This is the bottom of a welded coolant bath in a laboratory chiller. It holds 3 L of water or glycol mix between room temperature and -15 °C, and must neither rust nor leak. 400 are needed a year.

Positions are from the bath's centre, x to the right and y to the rear.
- The bath wall is 1 mm stainless sheet, 127 × 279 mm inside with 20 mm inside corner radius. It stands on this part and is welded from outside.
- Fittings welded in from below have spigots 1.5 mm long: 12 mm diameter at (42, -93), 8 mm at (-42, -63) and 17 mm at (0, -98).
- A 9.5 mm stainless coil tube passes through at (-20, 118) and again at (-20, 67).
- The 8 mm fitting is the drain, so nothing may dam the coolant there.
- A foam slab supports the whole underside.

Foam carries the load everywhere, so strength does not set the thickness; welding does. I use 1.5 mm 304 stainless steel, slightly heavier than the wall. The thickness equals the spigots' length, so they end flush inside and the drain has no lip round it.

The plate is 133 × 285 mm with 23 mm corners. That is 2 mm beyond the outside of the wall all round, a ledge on which the outer weld can run. A plate cut flush with the wall would leave only an edge to melt.

Each hole is 0.2 mm larger than what enters it: 12.2, 8.2 and 17.2 mm for the spigots and 9.7 mm for the two coil passages. The fittings then locate themselves, with little gap to fill.

The part is flat and laser cut, with no tool to pay for. It is passivated with the finished bath, after welding.

The part in build123d (millimetres):

```python
"""Bath floor. The bath's centre is at x = 0, y = 233 here, and the underside at z = 427."""

from build123d import *

T = 1
SHELF_Z = 407
TUBE_D = 9.5
BATH_W, BATH_L, BATH_R, BATH_Y, BATH_FLOOR_T, FOAM = 127, 279, 20, 233, 1.5, 20
BATH_Z = SHELF_Z + FOAM
COIL_YS = (115, 351)
COIL_IN = (-20, COIL_YS[1])
COIL_OUT = (-20, 300)
SUCTION_AT = (42, 140)
DRAIN_AT = (-42, 170)
PROBE_AT = (0, 135)
HOSE, DRAIN_HOSE = 12, 8  # diameters of the two smaller spigots
BOSS_D = 19
outside = T + 2
z = BATH_Z
thickness = BATH_FLOOR_T
wider = 0

holes = [(SUCTION_AT, HOSE + wider), (DRAIN_AT, DRAIN_HOSE + wider), (PROBE_AT, BOSS_D - 2 + wider), (COIL_IN, TUBE_D), (COIL_OUT, TUBE_D)]
with BuildPart() as slab:
    with BuildSketch(Plane.XY.offset(z)):
        with Locations((0, BATH_Y)):
            RectangleRounded(BATH_W + 2 * outside, BATH_L + 2 * outside, BATH_R + outside)
        for place, d in holes:
            with Locations(place):
                Circle(max(d, 0.7 * thickness) / 2 + 0.1, mode=Mode.SUBTRACT)
    extrude(amount=thickness)

result = slab.part
```
